This part closes the top of a wheeled disinfectant sprayer and carries two posts with aiming heads. Ten are needed a year.

Datum: middle of the upper front edge, x right, y back, in mm.
- Cabinet walls, 1.2 thick, end under it; outside 300 × 200. The front opening is 270 wide between jambs. Close its upper edge, hanging no more than 45.
- Posts at (±60, 100): a 20 hole for a cable grommet, and three M4 screws from above on a 76 circle, one of them straight behind the centre. Each post foot brings up to 6.3 N m and is 90 across.
- Handle pipes, 19 across, pass at (±100, 187.15); they are held elsewhere.
- A selector at (-125, 100) needs a 30.5 hole with a key recess 4.8 wide, reaching 17.75 toward +x.
- Lamps with 8 mm threads at (-115, 70) and (-115, 130).
- Corrosive mist settles on it. The underside is hard to reach once built.

One laser-cut sheet of 1.2 mm steel does the job, because every interface is a hole and the only fold is at the front. The lintel folds down 18 mm, well inside the 45 allowed, and stiffens the long free edge above the opening. It is 269.6 wide, which leaves 0.2 mm to each jamb for the weld. A 1.2 mm relief at each end of the bend keeps the corners from tearing.

Thin sheet cannot hold an M4 thread, and nobody can hold nuts underneath. The six post holes are therefore 5.4 mm, for pressed-in nuts. Tipping a post about the edge of its foot with 6.3 N m pulls the most loaded screw with about 63 N, which is little for M4.

The pipe holes are 20 mm, leaving 0.5 mm all round for sealant. Lamp holes are 8.2 mm. Powder coat after welding protects the steel from the mist.

The model, in FreeCAD:

```python
"""Top plate. The top with its lintel; the origin lies on the middle of its upper front edge."""

from math import cos, radians, sin

import FreeCAD as App
import Part
from FreeCAD import Vector

SHEET, PLATE = 1.2, 2.0
FOLD = 2 * SHEET  # outside radius of a bend
SEAM = 0.2  # gap between flanges that are welded
CLINCH = {3: (4.2, 6.3, 1.5), 4: (5.4, 7.9, 2.0), 5: (6.4, 8.7, 2.0)}  # self-clinching nuts: hole, body, height
WIDTH = 300
DEPTH = 200
SIDE = WIDTH / 2
MIDDLE_Y = DEPTH / 2
BACK = DEPTH - SHEET  # inner face of the back wall
JAMB, LINTEL = 15, 18
PIPE_D = 19
HANDLE_X = 100
CLIP_BORE = PIPE_D + 0.3
HANDLE_Y, HANDLE_HOLE = BACK - PLATE - CLIP_BORE / 2, PIPE_D + 1
POST_X = 60
POST_GROMMET = (16, 20)
FLANGE_PCD = 76
FLANGE_ANGLES = (90, 210, 330)
SELECTOR_AT = (-125, MIDDLE_Y)
SELECTOR_HOLE = 30.5
SELECTOR_KEY = (33, 4.8)
LAMP_X = -115
LAMP_OFFSET = 30
LAMP_D = 8


def pair(centre, pitch):
    return centre - pitch / 2, centre + pitch / 2


def polar(r, angle):
    return r * cos(radians(angle)), r * sin(radians(angle))


POSTS = [(-POST_X, MIDDLE_Y), (POST_X, MIDDLE_Y)]
FLANGE_HOLES = [polar(FLANGE_PCD / 2, a) for a in FLANGE_ANGLES]
FLANGE_SCREWS = [(x + u, y + v) for x, y in POSTS for u, v in FLANGE_HOLES]
LAMPS = [(LAMP_X, y) for y in pair(MIDDLE_Y, 2 * LAMP_OFFSET)]


def holes(places, radius):
    return [Part.makeCylinder(radius, SHEET, Vector(x, y, -SHEET)) for x, y in places]


lintel_half = SIDE - JAMB - SEAM

top = Part.makeBox(WIDTH, DEPTH, SHEET, Vector(-SIDE, 0, -SHEET))
top = top.makeFillet(FOLD, [e for e in top.Edges if e.BoundBox.ZLength > SHEET / 2])

relief = lintel_half + SHEET  # with a relief at each end of the bend
cuts = [Part.makeBox(2 * relief, 2 * FOLD, SHEET, Vector(-relief, -FOLD, -SHEET))]
cuts += holes(POSTS, POST_GROMMET[1] / 2)
cuts += holes(FLANGE_SCREWS, CLINCH[4][0] / 2)
cuts += holes([(-HANDLE_X, HANDLE_Y), (HANDLE_X, HANDLE_Y)], HANDLE_HOLE / 2)
cuts += holes([SELECTOR_AT], SELECTOR_HOLE / 2)
cuts.append(Part.makeBox(SELECTOR_KEY[0] - SELECTOR_HOLE / 2, SELECTOR_KEY[1], SHEET,
                         Vector(SELECTOR_AT[0], SELECTOR_AT[1] - SELECTOR_KEY[1] / 2, -SHEET)))
cuts += holes(LAMPS, LAMP_D / 2 + 0.1)
top = top.cut(cuts)


def at(y, z):
    return Vector(-lintel_half, y, z)


def bend(r):
    """The middle of the bend's arc of radius r."""
    u, v = polar(r, 135)
    return at(FOLD + u, -FOLD + v)


section = Part.Wire([
    Part.LineSegment(at(2 * FOLD, 0), at(FOLD, 0)).toShape(),
    Part.Arc(at(FOLD, 0), bend(FOLD), at(0, -FOLD)).toShape(),
    Part.LineSegment(at(0, -FOLD), at(0, -LINTEL)).toShape(),
    Part.LineSegment(at(0, -LINTEL), at(SHEET, -LINTEL)).toShape(),
    Part.LineSegment(at(SHEET, -LINTEL), at(SHEET, -FOLD)).toShape(),
    Part.Arc(at(SHEET, -FOLD), bend(FOLD - SHEET), at(FOLD, -SHEET)).toShape(),
    Part.LineSegment(at(FOLD, -SHEET), at(2 * FOLD, -SHEET)).toShape(),
    Part.LineSegment(at(2 * FOLD, -SHEET), at(2 * FOLD, 0)).toShape(),
])
lintel = Part.Face(section).extrude(Vector(2 * lintel_half, 0, 0))

result = top.fuse(lintel).removeSplitter()
Part.show(result)
```
